- Closes the hole through which the balls of a slewing bearing are filled, and must come out again for repair.
- Datum: the bearing's axis and the plane of its balls.
- Hole: 13 mm, radial, in the ball plane, from the inner ring's bore at radius 66 mm to its rim at radius 95 mm.
- Balls: 12 mm on a circle of radius 95.5 mm. They touch the race at 45°, where it stands 6.02 mm from the ball's centre.
- A 4 mm spring pin, parallel to the axis, crosses the hole at radius 82 mm.
- Balls loaded with more than 1 kN roll past; the plug should not carry them.
- Only the bore side can be reached once the bearing is closed.
- Grease, indoors. 400 needed a year.

A plug that stood proud in the race would knock at every passing ball, so its share of the race is cut slightly deep: a 6.1 mm radius round the ball circle, about 0.08 mm clear of the ball's contact line. The ball is unloaded for a moment there, and its neighbours carry on.

The body is a 12.96 mm cylinder, a sliding fit in the hole. It is 27 mm long, from the ring's bore to radius 93 mm, so its tip stays 2 mm inside the rim and can't touch the outer ring.

The cross hole for the pin lies 16 mm from the inner end. It fixes both depth and rotation, which the hollow needs to line up with the race. About 5 mm of steel remains between pin and race.

An M5 thread in the inner end takes a screw to draw the plug out. It is turned from 42CrMo4 bar, then drilled, and the hollow is milled.

The part in CadQuery (millimetres):

```python
"""Filler plug. The origin lies in the ball plane, 66 mm from the bearing's axis, at the ring's bore; z runs outward along the hole, and x parallel to the bearing's axis."""

import cadquery as cq

LEAD = 0.5  # chamfer round the inner end, which goes in last
SLIP = 0.04
PITCH = {2: 0.4, 4: 0.7, 5: 0.8, 6: 1, 8: 1.25, 10: 1.5, 12: 1.5, 22: 1, 24: 1.5, 30: 1.5}  # fine from M12 on
INNER_BORE = 132
BALL_CIRCLE = 191
SPACER_CUP = 6.1
FILLER_D, FILLER_PIN, FILLER_PIN_R, FILLER_THREAD = 13, (4, 30), 82, 7


def tap(size, depth):
    """A blind thread, drilled two and a half pitches deeper."""
    thread = cq.Workplane("XY").circle(size / 2).extrude(depth)
    core = cq.Workplane("XY").circle((size - PITCH[size]) / 2).extrude(depth + 2.5 * PITCH[size])
    return thread.union(core)


FILLER_L = 27  # from the ring's bore to just inside its rim
FILLER_R = INNER_BORE / 2

plug = cq.Workplane("XY").circle((FILLER_D - SLIP) / 2).extrude(FILLER_L).faces("<Z").edges().chamfer(LEAD)

# its share of the race, a little relieved
race = (
    cq.Workplane("XZ", origin=(0, 0, -FILLER_R))
    .moveTo(0, -BALL_CIRCLE / 2)
    .circle(SPACER_CUP)
    .revolve(360, (0, 0, 0), (1, 0, 0))
)
pin_hole = (
    cq.Workplane("YZ", origin=(0, 0, FILLER_PIN_R - FILLER_R))
    .circle(FILLER_PIN[0] / 2)
    .extrude(FILLER_D / 2, both=True)
)

result = (
    plug.cut(race)
    .cut(pin_hole)
    .cut(tap(5, FILLER_THREAD))  # to draw it out by
)
```
